- Joins two folding blades to a drone's lift motor. Datum: the rotor's axis and the motor's top face.
- The motor offers a round pilot, 24 mm across and 4 mm high, and four M5 threads at ±14, ±14 mm.
- The blades pivot at 42 mm to each side. Each pivot is a 14 mm steel sleeve with an M8 screw through it; a separate plate ties the screws' upper ends.
- Blade roots are 40 mm across, on 38 mm washers, and begin 16 mm above the motor. Nothing may stand in their way as they fold.
- At 2,590 rpm each 0.23 kg blade pulls outward with about 5 kN and lifts with 290 N, about 480 mm from the axis.
- Torque: 36 N m at peak.
- Outdoors, washed daily. 1,600 a year.

The blades' outward pull comes first. I don't want the M8 threads to carry it in shear, so each sleeve sits 2 mm deep in a 14.05 mm socket. If the hub took all 5 kN there, the pressure would be 5,000 / (14 × 2) = 179 MPa, below the yield of 6061-T6 at about 275.

Lift bends the hub. It is 15 mm thick and 46 mm wide, with 22 mm of metal left beside the pilot bore. There 290 N × 480 mm / (22 × 15² / 6) = 169 MPa, without counting help from the motor's cap or the upper plate.

The outline is a plain slot shape, 128 mm long, whose round ends support the washers fully. The motor screws' heads sink into 10 mm counterbores, 6 mm deep, so the roots fold over them. A chamfer leads the bore on to the pilot.

The hub is milled from flat bar: everything but that chamfer from above in one set-up, which keeps pivots and pilot true to each other, then it is turned over, faced and chamfered.

The part in CadQuery (millimetres):

```python
"""Hub."""

import cadquery as cq

LEAD_IN = 0.8
SHAFT_HEAD = (24, 4)
HUB_L = 128
HUB_W = 46
HUB_T = 15
BLADE_PIVOT = 42
BLADE_SLEEVE = 14
HUB_SCREWS = [(x, y) for x in (-14, 14) for y in (-14, 14)]
SLEEVE_SPIGOT = 2
CLEAR = {2.5: 2.9, 3: 3.4, 4: 4.5, 5: 5.5, 6: 6.6, 8: 9}
BOTH = (1, -1)

HUB_PILOT, HUB_SEAT = SHAFT_HEAD[0] + 0.05, HUB_T - 6

hub = (
    cq.Workplane("XY")
    .slot2D(HUB_L, HUB_W)
    .circle(HUB_PILOT / 2)
    .extrude(HUB_T)
    .faces("<Z")
    .edges(cq.selectors.NearestToPointSelector((0, 0, 0)))
    .chamfer(LEAD_IN)
)

hub = (
    hub.faces(">Z")
    .workplane(origin=(0, 0, HUB_T))
    .pushPoints(HUB_SCREWS)
    .cboreHole(CLEAR[5], 10, HUB_T - HUB_SEAT)
)

# the sleeves take the blades' pull in shear
hub = (
    hub.faces(">Z")
    .workplane(origin=(0, 0, HUB_T))
    .pushPoints([(s * BLADE_PIVOT, 0) for s in BOTH])
    .cboreHole(8, BLADE_SLEEVE + 0.05, SLEEVE_SPIGOT)
)

result = hub
```
